Body piece of a walking toy. Datum: middle of the cross shaft; x to the tail, y across, z up, in mm.
- AA cell, 14.5 × 50.5, along x at z 22, snapped in by hand. Terminals at x −21.5 and 33.5 pinch 1.8 walls; wire 0.5, necks 2.7 wide.
- Frames centred y ±32: 3.7 sockets at x ±7.7, z 14.2; mouths y ±22, 5.1 deep.
- Gearbox below: top z 12.3, sides y ±9; 3-wide ear slots at x −10.5, y ±11.4, z 8.6 to 10.4.
- Its strap: x −28.5 to −18.5, hooks catching outward at y ±11.8, z 15.8.
- Handle: 2.8 necks at x 0, y ±11.5, 2.4 between flanges; 5 N upward.
- Switch, from below: x 42.8, plate top z 13.5, 2.3 holes 15 apart across, 3 square knob, 3 travel; cover ears 2 thick beneath its 0.5 plate.
- Leads 1.1 thick.
- Indoors; 100,000 yearly.

So many fittings on one piece call for a moulding, and the cell has to snap in, so I use ABS. The plate is 2.2 mm thick and fits between the handle's flanges.

Two tongues, cut free of the trough walls, carry the cell's lips. The lips stand 13.2 mm apart, so a 14.5 mm cell pushes each out by 0.65 mm. Blades through the floor form their undersides.

The frames go on four 3.6 mm pegs. Narrow ribs near the tips measure 0.15 mm more across than the bore, so they crush and grip. Gussets end at y ±22 and stop the frames. A quarter of the 5 N lift, at a frame's middle 23 mm out from the trough, gives 29 N mm over 4.6 mm³: about 6 MPa even without gussets. The mould parts through the pegs' axes.

Below, two pegs enter the gearbox ears and four ribs stand beside its walls. Kerbs on top give the strap's hooks a ledge and keep fingers off them.

CAD program (CadQuery, mm):

```python
"""Deck. x runs to the tail, z up from the cross shaft."""

import math
import cadquery as cq

DRAFT, SLIGHT_DRAFT = 1, 0.6
PLAY = 0.2  # on the width of a handle notch, and at each side of the strap and of a lip
SLIP = 0.1  # on the diameter of a peg in its seat
CRUSH, CRUSH_RIBS, CRUSH_LAND, CRUSH_L, CRUSH_RAMP = 0.15, 4, 0.15, 1.8, 0.5  # a pressed peg grips only by narrow ribs, CRUSH over its bore: about 20 N
LEAD_IN = 0.3
FRAME_X = 32
SOCKET = (7.7, 14.2)
SOCKET_END = 10
PEG_D = 3.7
DECK_UNDER, DECK_TOP = 12.3, 14.5
TAIL, TAIL_HALF, TAIL_R = 48.5, 13.5, 5
NOSE_EDGE = [(2, TAIL_HALF), (-8, 14.8), (-20, 16), (-33.5, 14.4), (-44, 10.9), (-51, 6.2), (-54, 0)]
TROUGH_W, TROUGH_WALL, TROUGH_TOP = 14.8, 1.3, 23.5  # takes an AA cell, IEC R6, 14.5 x 50.5
TROUGH_ENDS, END_T, END_HALF, END_TOP = (-21.5, 33.5), 1.8, 9.2, 27.5
CELL_AXIS = 22
TONGUE_AT, TONGUE_W, TONGUE_TOP, TONGUE_PAD, TONGUE_SLIT = 14, 8, 25.8, 0.2, 1.1
LIP_GAP, LIP_L, LIP_UNDER, LIP_LAND, LIP_WINDOW = 13.2, 5.6, 24.6, 0.4, 2  # they give 0.25 to 0.65 each to cells of 13.7 to 14.5
END_RIB_L, END_RIB_W, END_BEVEL = 1.2, 2.2, 1
PEG_END, GUSSET_T, GUSSET_HIGH, GUSSET_LOW = 27, 1.2, 21.5, 17
WIRE_D, WIRE_HOLE = 1.1, 2
NOSE_WIRE_AT, TAIL_WIRE_AT = (-33.5, -12), 36.6
CLIP_SLOT, CLIP_T, CLIP_L, CLIP_FLOOR, CLIP_H = 1, 1.1, 2.4, 0.9, 2.7  # a fork under the plate that pinches a lead
DECK_CLIP_AT = 28
HOOK_SLOT_W, KERB_T, KERB_H = 2.6, 1.1, 1.2
GUIDES_AT, GUIDE_L, GUIDE_T, GUIDE_H = (-15.5, 7), 4, 1.2, 1.7  # ribs beside the gearbox keep its halves shut
SWITCH_AT, PAD_L, PAD_W, PAD_H, PAD_WALL = 42.8, 23, 9.6, 1.2, 1.4
SWITCH_PEG_D, SWITCH_PEG_L = 2.2, 4.5
PEG_NOTCH, PEG_POINT, PEG_WINDOW = 0.5, 1.2, 1.2  # the cover catches on a ledge of each peg
HANDLE_PATH = [(11.5, DECK_TOP + 2.5), (11.5, 28.5), (9.7, 34), (9.3, 46.2)]
HANDLE_NECK_D = 2.8
PIP_GAP, PIP_D, PIP_H, PIP_OUT = 2.6, 1, 1, 0.8  # each neck clicks in behind two pips in its notch
COIL_WIRE = 0.5
COIL_NECK_R = 1.1
CASE_HALF = 9
EAR_AT = -10.5
EAR_OUT = 11.4
EAR_UNDER = 8.6
EAR_PEG_D = 2.8
STRAP_FROM = -28.5
STRAP_W = 10
HOOK_H = 2.1
HOOK_BARB = 0.8
SWITCH_PITCH = 15
SWITCH_PLATE_T = 0.5
SWITCH_PIN_PITCH = 3
KNOB_W = 3
KNOB_TRAVEL = 3
COVER_EAR_T = 2
SWITCH_TOP = DECK_UNDER + PAD_H
KERB_AT = END_HALF + SLIP + HOOK_SLOT_W
PEG_FLAT = (SWITCH_PITCH + SWITCH_PEG_D) / 2 - PEG_NOTCH

top, under = cq.Plane.XY(origin=(0, 0, DECK_TOP)), cq.Plane.XY(origin=(0, 0, DECK_UNDER))


def crush_ribs(bore, length=CRUSH_L):
    """Narrow ribs on a peg that is SLIP under its bore, from z = 0 to a ramp at their leading end."""
    crest, foot = (bore + CRUSH) / 2, bore / 2 - 2 * SLIP
    apex = crest + CRUSH_LAND / 2
    rib = (
        cq.Workplane("XY")
        .polyline([(foot, foot - apex), (apex, 0), (foot, apex - foot)])
        .close()
        .extrude(length)
        .val()
    )
    ribs = cq.Workplane("XY").polarArray(0, 0, 360, CRUSH_RIBS).eachpoint(lambda loc: rib.moved(loc), True)
    return (
        cq.Workplane("XZ")
        .polyline([(0, 0), (crest, 0), (crest, length - CRUSH_RAMP), (foot + SLIP, length), (0, length)])
        .close()
        .revolve(360, (0, 0), (0, 1))
        .intersect(ribs)
    )


def wire_clip():
    """A fork on z = 0; the lead runs along x."""
    half = [(CLIP_SLOT / 2, CLIP_FLOOR), (CLIP_SLOT / 2, CLIP_H - LEAD_IN), (CLIP_SLOT / 2 + LEAD_IN, CLIP_H)]
    slot = (
        cq.Workplane("YZ")
        .polyline(half + [(-y, z) for y, z in reversed(half)])
        .close()
        .extrude(CLIP_L, both=True)
    )
    return cq.Workplane("XY").rect(CLIP_L, CLIP_SLOT + 2 * CLIP_T).extrude(CLIP_H, taper=DRAFT).cut(slot)


def deck_outline():
    half = (
        cq.Workplane(under)
        .moveTo(TAIL, 0)
        .lineTo(TAIL, TAIL_HALF)
        .lineTo(*NOSE_EDGE[0])
        .spline(NOSE_EDGE[1:], tangents=[(-1, 0), (0, -1)], includeCurrent=True)
        .wire()
        .val()
    )
    outline = cq.Wire.assembleEdges(half.Edges() + half.mirror("XZ").Edges())
    return cq.Face.makeFromWires(outline).clean()


def lip_blades():
    """The two blades of the mould that pass through the trough's floor and form the lips that keep the cell in."""
    return (
        cq.Workplane(under)
        .pushPoints([(TONGUE_AT, way * (TROUGH_W - LIP_WINDOW + 0.5) / 2) for way in (-1, 1)])
        .rect(LIP_L + 2 * PLAY, LIP_WINDOW)
        .extrude(LIP_UNDER - DECK_UNDER, taper=SLIGHT_DRAFT)
    )


def peg_blades():
    """The two blades of the mould that pass through the switch pad and form the ledges of its pegs."""
    ledge = SWITCH_TOP - SWITCH_PLATE_T - COVER_EAR_T - SLIP
    height = DECK_TOP + PAD_H - ledge
    flare = 2 * height * math.tan(math.radians(SLIGHT_DRAFT))
    return (
        cq.Workplane("XY", origin=(0, 0, DECK_TOP + PAD_H))
        .pushPoints([(SWITCH_AT, way * (PEG_FLAT + PEG_WINDOW / 2)) for way in (-1, 1)])
        .rect(SWITCH_PEG_D + flare, PEG_WINDOW + flare)
        .extrude(-height, taper=SLIGHT_DRAFT)
    )


nose_end, tail_end = TROUGH_ENDS
wall_y, strap_x = (TROUGH_W + TROUGH_WALL) / 2, STRAP_FROM + STRAP_W / 2

plate = cq.Solid.extrudeLinear(deck_outline(), cq.Vector(0, 0, DECK_TOP - DECK_UNDER))
deck = cq.Workplane(obj=plate).edges("|Z and >X").fillet(TAIL_R)

# cell trough, a sprung tongue in each of its walls, and the end walls that carry the terminals
tongue_gap = TONGUE_W / 2 + TONGUE_SLIT
for start, end in ((nose_end - END_T / 2, TONGUE_AT - tongue_gap), (TONGUE_AT + tongue_gap, tail_end + END_T / 2)):
    deck = deck.union(
        cq.Workplane(top)
        .pushPoints([((start + end) / 2, way * wall_y) for way in (-1, 1)])
        .rect(end - start, TROUGH_WALL)
        .extrude(TROUGH_TOP - DECK_TOP, taper=SLIGHT_DRAFT)
    )
deck = deck.union(
    cq.Workplane(top)
    .pushPoints([(TONGUE_AT, way * (wall_y + TONGUE_PAD / 2)) for way in (-1, 1)])
    .rect(TONGUE_W, TROUGH_WALL + TONGUE_PAD)
    .extrude(TONGUE_TOP - DECK_TOP, taper=SLIGHT_DRAFT)
)
for way in (-1, 1):
    wall, lip = way * (TROUGH_W / 2 + PLAY), way * LIP_GAP / 2
    deck = deck.union(
        cq.Workplane("YZ", origin=(TONGUE_AT, 0, 0))
        .polyline([(wall, TONGUE_TOP), (wall, LIP_UNDER), (lip, LIP_UNDER), (lip, LIP_UNDER + LIP_LAND)])
        .close()
        .extrude(LIP_L / 2, both=True)
    )
deck = deck.cut(lip_blades())
neck = COIL_NECK_R + COIL_WIRE / 2
for x in (nose_end - END_T / 2, tail_end + END_T / 2):
    end_wall = (
        cq.Workplane(top)
        .moveTo(x, 0)
        .rect(END_T, 2 * END_HALF)
        .extrude(END_TOP - DECK_TOP, taper=SLIGHT_DRAFT)
        .faces(">Z")
        .edges("|X")
        .chamfer(END_BEVEL)
    )
    end_ribs = (
        cq.Workplane(top)
        .pushPoints([(x - math.copysign(END_RIB_L, x), way * (TROUGH_W + TROUGH_WALL - END_RIB_W) / 2) for way in (-1, 1)])
        .rect(END_T, END_RIB_W)
        .extrude(TROUGH_TOP + END_BEVEL - DECK_TOP, taper=SLIGHT_DRAFT)
    )
    notch = (
        cq.Workplane("YZ", origin=(x, 0, 0))
        .polyline([
            (-neck, CELL_AXIS - neck),
            (neck, CELL_AXIS - neck),
            (neck + 0.1, END_TOP - 2),
            (neck + 2, END_TOP),
            (-neck - 2, END_TOP),
            (-neck - 0.1, END_TOP - 2),
        ])
        .close()
        .extrude(END_T, both=True)
    )
    deck = deck.union(end_wall).union(end_ribs).cut(notch)

# four pegs for the side frames; their gussets are the frames' stops
stop, peg_r = FRAME_X - SOCKET_END, (PEG_D - SLIP) / 2
peg_ribs = crush_ribs(PEG_D).val()
for x, way in ((x, way) for x in (-SOCKET[0], SOCKET[0]) for way in (-1, 1)):
    peg = (
        cq.Workplane("XY", origin=(x, 0, SOCKET[1]))
        .polyline([
            (0, way * wall_y),
            (peg_r, way * wall_y),
            (peg_r, way * (PEG_END - LEAD_IN)),
            (peg_r - LEAD_IN, way * PEG_END),
            (0, way * PEG_END),
        ])
        .close()
        .revolve(360, (0, 0), (0, 1))
    )
    ribs_at = cq.Plane((x, way * (PEG_END - LEAD_IN - CRUSH_L), SOCKET[1]), (1, 0, 0), (0, way, 0))
    slope = cq.Plane(
        (x, way * stop, GUSSET_LOW),
        (1, 0, 0),
        (0, way * (GUSSET_HIGH - GUSSET_LOW), stop - wall_y - TROUGH_WALL),
    )
    gusset = (
        cq.Workplane("XY", origin=(x, way * (wall_y + stop) / 2, SOCKET[1]))
        .rect(GUSSET_T, stop - wall_y)
        .extrude(GUSSET_HIGH - SOCKET[1], taper=SLIGHT_DRAFT)
        .cut(cq.Workplane(slope).rect(50, 50).extrude(20))
    )
    deck = deck.union(peg).union(peg_ribs.moved(cq.Location(ribs_at))).union(gusset)

# raised pad over the switch, with two pegs in its hollow
pad = cq.Sketch().rect(PAD_W, PAD_L).vertices().fillet(PAD_W / 3)
hollow = cq.Sketch().rect(PAD_W - 2 * PAD_WALL, PAD_L - PAD_WALL).vertices().fillet(PAD_W / 5)
deck = deck.union(
    cq.Workplane("XY", origin=(SWITCH_AT, 0, DECK_TOP)).placeSketch(pad).extrude(PAD_H, taper=15)
).cut(
    cq.Workplane("XY", origin=(SWITCH_AT, 0, DECK_UNDER)).placeSketch(hollow).extrude(PAD_H, taper=2 * DRAFT)
)
for way in (-1, 1):
    deck = deck.union(
        cq.Workplane("XZ", origin=(SWITCH_AT, way * SWITCH_PITCH / 2, SWITCH_TOP - SWITCH_PEG_L))
        .polyline([
            (0, 0),
            (SWITCH_PEG_D / 2 - PEG_NOTCH - SLIP, 0),
            (SWITCH_PEG_D / 2, PEG_POINT),
            (SWITCH_PEG_D / 2, SWITCH_PEG_L),
            (0, SWITCH_PEG_L),
        ])
        .close()
        .revolve(360, (0, 0), (0, 1))
    )
deck = deck.cut(peg_blades())

# two pegs that find the gearbox by its ears, and four ribs beside it
deck = deck.union(
    cq.Workplane(under)
    .pushPoints([(EAR_AT, -EAR_OUT), (EAR_AT, EAR_OUT)])
    .circle(EAR_PEG_D / 2)
    .extrude(EAR_UNDER - DECK_UNDER, taper=DRAFT)
    .faces("<Z")
    .edges()
    .chamfer(LEAD_IN)
)
deck = deck.union(
    cq.Workplane(under)
    .pushPoints([(x, way * (CASE_HALF + SLIP + GUIDE_T / 2)) for x in GUIDES_AT for way in (-1, 1)])
    .rect(GUIDE_L, GUIDE_T)
    .extrude(-GUIDE_H, taper=3 * DRAFT)
)
deck = deck.union(
    wire_clip().rotate((0, 0, 0), (1, 0, 0), 180).translate((DECK_CLIP_AT, -SWITCH_PIN_PITCH, DECK_UNDER))
)

# kerbs: the strap's hooks catch on their ledges, and their walls keep fingers off the hooks
kerb_w = HOOK_BARB + SLIP
hook_room = SLIP + HOOK_H
flare = 2 * hook_room * math.tan(math.radians(DRAFT))
deck = deck.union(
    cq.Workplane(top)
    .pushPoints([(strap_x, way * (KERB_AT + kerb_w / 2)) for way in (-1, 1)])
    .rect(STRAP_W + 2 * (PLAY + KERB_T), kerb_w + 2 * KERB_T)
    .extrude(KERB_H + hook_room, taper=DRAFT)
).cut(
    cq.Workplane("XY", origin=(0, 0, DECK_TOP + KERB_H + hook_room))
    .pushPoints([(strap_x, way * (KERB_AT + (kerb_w - KERB_T) / 2)) for way in (-1, 1)])
    .rect(STRAP_W + 2 * PLAY + flare, kerb_w + KERB_T + flare)
    .extrude(-hook_room, taper=DRAFT)
)

depth = DECK_TOP + KERB_H - DECK_UNDER
openings = (
    cq.Workplane(under)
    .pushPoints([(strap_x, way * (KERB_AT - HOOK_SLOT_W / 2)) for way in (-1, 1)])
    .rect(STRAP_W + 2 * PLAY, HOOK_SLOT_W)
    .extrude(depth)
    .pushPoints([(0, way * (HANDLE_PATH[0][0] + 5)) for way in (-1, 1)])
    .slot2D(10 + HANDLE_NECK_D + PLAY, HANDLE_NECK_D + PLAY, 90)
    .extrude(depth)
    .moveTo(SWITCH_AT, 0)
    .rect(KNOB_W + 0.6, KNOB_W + KNOB_TRAVEL + 1)
    .extrude(depth)
    .moveTo(TAIL_WIRE_AT, 0)
    .rect(WIRE_HOLE, WIRE_HOLE + 1)
    .extrude(depth)
    .moveTo(*NOSE_WIRE_AT)
    .circle(WIRE_HOLE / 2)
    .extrude(depth)
    .moveTo(NOSE_WIRE_AT[0], NOSE_WIRE_AT[1] - 5 / 2)
    .rect(WIRE_D + 0.1, 5)
    .extrude(depth)
)
deck = deck.cut(openings)
deck = deck.union(
    cq.Workplane("XY", origin=(0, 0, DECK_TOP - PIP_H))
    .rarray(PIP_GAP + PIP_D, 2 * (HANDLE_PATH[0][0] + PIP_OUT), 2, 2)
    .circle(PIP_D / 2)
    .extrude(PIP_H)
)

result = deck
```
